It carries the drive from a toy boat's motor coupling to the propeller, in fresh water. Stations are in mm forward from its aft end.
- 1.4 to 3.6: an M2 nut holds the propeller, whose hub has a 2.1 bore.
- 7.4 to 11.4: a brass hexagon with a 2.0 bore turns the propeller. It goes on from aft, past the nut's thread, and the shaft must drive it and hold it against the nut's pull.
- 11.4 to 11.7: a loose PTFE washer passes the propeller's thrust from the hexagon to the aft bearing.
- 11.7 to 17.4 and 151.4 to 157.1: bearings with 2.1 bores.
- 17.9 to 150.9: PTFE sleeving, 2.2 bore and 2.7 outside, lies loose in a tube with a 2.8 bore.
- 157.5 to 164: a coupling hub with a blind 2.05 bore and two opposed M3 grub screws at 160.75.
- It runs at 9,900 rpm, and at up to 12,200 when the propeller leaves the water, without whirling, and takes 62 mN m when the propeller jams.
- 120,000 a year.

Whirling sets the diameter. Between the bearings lie 134 mm of free shaft. In 2 mm steel that span whirls at about 12,900 rpm; in 1.5 mm it would at 9,700, just below running speed. Over a wave the motor races to 12,200 rpm at 7.2 V, which 2 mm clears by only 6%. Six NiMH cells fresh off the charger give about 8.4 V and could race it to some 14,200, beyond the brief and past the whirl. There only the sleeving round the span restrains the shaft: it keeps any bow to about 0.15 mm, which stresses the steel by just 16 MPa. How the sleeving wears at that speed is still to be tried, on a full pack. Torque is no trouble: 62 mN m gives 39 MPa in the full section, and about 77 MPa where the flat leaves 1.6 mm, taken as a round bar.

I choose 303 stainless because it turns and threads cleanly and bears fresh water. The shaft is bright bar cut to 164 mm, so the bearings run on the drawn surface. The aft 4.8 mm are threaded M2. A knurl 3.4 mm long, raised to 2.08 mm, lets the hexagon slip over the thread and then bite. A flat 6 mm long and 0.4 mm deep at the forward end gives one grub screw a seat, so the drive doesn't rest on friction alone. Both ends are chamfered by 0.3 mm, to enter their bores.

The model, in CadQuery:

```python
"""Propeller shaft. Its aft end lies on z = 0 and forward is -z, so station 10 of the brief is z = -10.
SHAFT_END, TUBE_END and DOG_AT count aft from the boat's transom."""

import cadquery as cq

SHAFT_D, SHAFT_L, SHAFT_END = 2, 164, 33  # pushed home in its coupling, the shaft has 0.4 of end float
SHAFT_FLAT, SHAFT_FLAT_L, SHAFT_CHAMFER = 0.6, 6, 0.3  # for the grub screw
TUBE_END = 20.6
BUSH_FLANGE = 0.7
THRUST_T = 0.3
DOG_AT = TUBE_END + BUSH_FLANGE + THRUST_T
DOG_L = 4
KNURL_D = 2.08  # the dog slips over the thread and is pressed on this raised knurl

shaft = cq.Workplane("XY").circle(SHAFT_D / 2).extrude(-SHAFT_L).edges("%CIRCLE").chamfer(SHAFT_CHAMFER)
knurl = cq.Workplane("XY", origin=(0, 0, DOG_AT + DOG_L / 2 - SHAFT_END)).cylinder(
    DOG_L - 2 * SHAFT_CHAMFER, KNURL_D / 2
)
flat = cq.Workplane("XY", origin=(0, SHAFT_FLAT, -SHAFT_L)).box(
    SHAFT_D, 1, SHAFT_FLAT_L, centered=(True, False, False)
)

result = shaft.union(knurl).cut(flat)
```
